Two of these carry the fixed plates of a tuning capacitor and join them electrically. Distances run from the inside face of the rear end plate.

- End plates: insulating, 4.5 mm thick, inside faces at 0 and 67 mm. Each has a tinned brass eyelet with a 2.5 mm bore, standing 0.5 mm proud inside and 0.7 mm outside. The part is soldered into both.
- Plates: 25 of tinned brass, 0.46 mm thick, middles every 2.44 mm from 4.22 to 62.78 mm. Each grips the part with an open fork 2.55 mm wide and is soldered.
- First and last plate within 0.03 mm of their place, since gaps of 0.76 mm hold off 1.8 kV.
- A 1 mm connecting wire is soldered to an outer end.
- Carries several amperes at up to 30 MHz, and about 20 g of plates.
- 12,000 a year, indoor use.

Position is the hard requirement, so the piece itself sets it: 25 grooves, all cut in one lathe set-up. Free-cutting C360 brass turns cleanly and solders well, and 5 µm of tin helps the solder flow.

The rod is 3.2 mm in diameter. The grooves go down to 2.4 mm, which the 2.55 mm forks straddle, and leave shoulders 0.4 mm high on either side of each plate. They are 0.5 mm wide, a stock blade's width, for a plate of 0.46 mm plus its tin.

Both ends step down to 2.4 mm tenons for the eyelets. The steps are 66 mm apart, so they rest on the eyelets' inner rims and set the distance between the end plates. The tenons reach 1.1 mm past the end plates' outer faces, 0.4 mm beyond the eyelet, which gives solder and wire something to hold. Chamfered tips help them in. The rod is symmetrical, so it cannot be fitted the wrong way round.

The part in FreeCAD (millimetres):

```python
"""Stator rod."""

import FreeCAD as App
import Part
from FreeCAD import Vector

SPAN = 67
END_T = 4.5
ROD_D = 3.2
TENON_D = 2.4
TENON_OUT = 1.1
EYELET_T = 0.5
STATORS = 25
PITCH = 2.44
GROOVE_W = 0.5
STATOR_Z = [SPAN / 2 + (k - (STATORS - 1) / 2) * PITCH for k in range(STATORS)]  # middles of the plates

ROD_END = [(TENON_D - 0.8, -END_T - TENON_OUT), (TENON_D, 0.4 - END_T - TENON_OUT), (TENON_D, EYELET_T), (ROD_D, EYELET_T)]

outline = [*ROD_END, *[(d, SPAN - z) for d, z in reversed(ROD_END)]]

points = [Vector(d / 2, 0, z) for d, z in outline]
points = [Vector(0, 0, outline[0][1]), *points, Vector(0, 0, outline[-1][1])]
profile = Part.Face(Part.makePolygon([*points, points[0]]))
rod = profile.revolve(Vector(0, 0, 0), Vector(0, 0, 1), 360)

grooves = []
for z in STATOR_Z:
    base = Vector(0, 0, z - GROOVE_W / 2)
    groove = Part.makeCylinder(ROD_D, GROOVE_W, base).cut(Part.makeCylinder(TENON_D / 2, GROOVE_W, base))
    grooves.append(groove)

result = rod.cut(grooves)
Part.show(result)
```
